Please design the underside of a router's dust foot. It closes the duct above it and carries a removable ring below.

Datum is the cutter's axis; the dust hose's axis is 114 mm ahead of it. The shoe above has a flat underside, rounded to 70 mm radius about both axes. A channel 90 mm wide and 17 mm high runs in it between them. Its M4 threads, 10 mm deep, are 57 mm ahead and 62.5 mm to either side, and 176.5 mm ahead on the middle line. When the foot is lifted its full 32 mm, the spindle's end, 108 mm across on the cutter's axis, comes 4 mm below the shoe's underside.

The ring centres on a spigot 103.8 mm across and 4 mm high. Three magnets, 10 x 3 mm, hold it from a 122 mm circle, the first toward the hose.

Air should sweep past the cutter from behind. The foot presses with 68 N and should be light, so that it follows the sheet. No more than 20 mm of height is free. 100 a year.

The foot should be light and the load is small, so plastic will do. The sole is milled from black PVC plate, 18 mm thick, with the shoe's outline.

From above I cut a trough 13 mm deep, leaving a 5 mm floor and a 15 mm wall. The trough is 110 mm across, so the spindle's end enters it with 1 mm of room all round, and stays 9 mm above the floor. With the shoe's channel this makes a duct 30 mm high. The wall is cut away over 90 mm at the rear, so air enters there, crosses the cutter and carries the chips forward to the hose.

The floor has a 104 mm bore for the ring's spigot, with 0.1 mm of room all round. Its 5 mm is just deeper than the spigot, so the ring seats on its face. The magnets sit in pockets 3 mm deep from below, flush, with 2 mm left above the front one. Three M4 screws go up through the wall, their heads in recesses 5.5 mm deep.

The model, in OpenSCAD:

```openscad
// Foot sole. Air comes in at its open rear, sweeps past the cutter, and takes the chips along the trough to the hose stub.

$fn = 192;
eps = 0.01;

CLEAR_M4 = 4.5;
SINK_M4 = [8, 5.5];  // diameter, depth
SHOE_R = 70;
SHOE_REACH = 114;
SHOE_ANGLE = 252;
DUCT_W = 90;
SOLE_T = 18;
SOLE_FLOOR = 5;
SOLE_WALL = 15;
SOLE_BORE = 104;
RING_PCD = 122;
RING_MAGNET_D = 10;
MAGNET_T = 3;

// Places along the shoe, with x towards the hose
SOLE_SCREWS = [
    [SHOE_REACH / 2, -(SHOE_R - SOLE_WALL / 2)],
    [SHOE_REACH / 2, SHOE_R - SOLE_WALL / 2],
    [SHOE_REACH + SHOE_R - SOLE_WALL / 2, 0]
];
RING_MAGNETS = [for (k = [0:2]) RING_PCD / 2 * [cos(k * 120), sin(k * 120)]];

// Holes that go up from the underside
module holes(points, d, depth) {
    for (p = points)
        translate([p[0], p[1], -eps])
            cylinder(d = d, h = depth + eps);
}

module counterbored(points, depth) {
    holes(points, CLEAR_M4, depth);
    holes(points, SINK_M4[0], SINK_M4[1]);
}

module shoe_outline(radius) {
    hull() {
        circle(radius);
        translate([SHOE_REACH, 0]) circle(radius);
    }
}

module sole() {
    difference() {
        linear_extrude(SOLE_T) shoe_outline(SHOE_R);
        translate([0, 0, SOLE_FLOOR])
            linear_extrude(SOLE_T) shoe_outline(SHOE_R - SOLE_WALL);
        // open rear
        translate([-SHOE_R - 1, -DUCT_W / 2, SOLE_FLOOR])
            cube([SHOE_R + 1, DUCT_W, SOLE_T]);
        holes([[0, 0]], SOLE_BORE, SOLE_FLOOR + eps);
        holes(RING_MAGNETS, RING_MAGNET_D + 0.2, MAGNET_T);
        counterbored(SOLE_SCREWS, SOLE_T + eps);
    }
}

rotate(SHOE_ANGLE) sole();
```
